- Round collar that holds a faucet fitting from above the washstand top and covers its hole. Each faucet has three: two valves and a spout.
- Datum: top surface of the deck, on the hole's axis. The hole is 35 mm.
- The fitting passes through the hole, valves from below and the spout from above, with an M30 x 1.5 outside thread, which ends 5 mm above the deck on valves and 2 mm on the spout. The thread is taped, so that splashes don't seep down it past the gasket.
- A rubber gasket, 35 x 50 mm, lies on the deck and is 1.2 mm thick when pressed.
- The spout's 33 mm shoulder rests on the collar at 5 mm height. On valves, a lever turns with its underside at 5.8 mm.
- Two M5 screws under the deck pull the fitting down against the collar.
- Splashes, soap; in full view, black.
- 6,000 a year.

One collar has to suit valves and spout, so its top is flat at 5 mm. The spout's shoulder lands on it, and a lever passes 0.8 mm above.

The flange is 52 mm across, which hides the 50 mm gasket, and 3.8 mm thick between gasket and top. Below it a 34.5 mm spigot reaches 5 mm into the 35 mm hole and centres the fitting within 0.25 mm. The spigot also makes room for thread: the M30 x 1.5 runs through the full 10 mm, of which the spout's shorter thread uses 7 mm. A flat ring would give the spout less than 1 mm.

Everything is round about one axis, so it is turned, bored and threaded from C360 brass bar, parted off and faced. C360 cuts freely, and no drinking water touches this piece. The upper rim has a 0.5 mm chamfer, and a black coat finishes it.

The part in OpenSCAD (millimetres):

```openscad
// Escutcheon.

$fn = 96;

TAP_HOLE = 35;
DECK_GASKET = 1.5;
SQUEEZED = 0.8;
ROSE_D = 52;
ROSE_T = 5;
SPIGOT_D = TAP_HOLE - 0.5;
SPIGOT_L = 5;
ROSE_Z = SQUEEZED * DECK_GASKET;
SHANK_D = 30;
CHAMFER = 0.5;

module rose() {
    rotate_extrude()
        polygon([
            [SHANK_D / 2, -SPIGOT_L],
            [SPIGOT_D / 2, -SPIGOT_L],
            [SPIGOT_D / 2, ROSE_Z],
            [ROSE_D / 2, ROSE_Z],
            [ROSE_D / 2, ROSE_T - CHAMFER],
            [ROSE_D / 2 - CHAMFER, ROSE_T],
            [SHANK_D / 2, ROSE_T]
        ]);
}

rose();
```
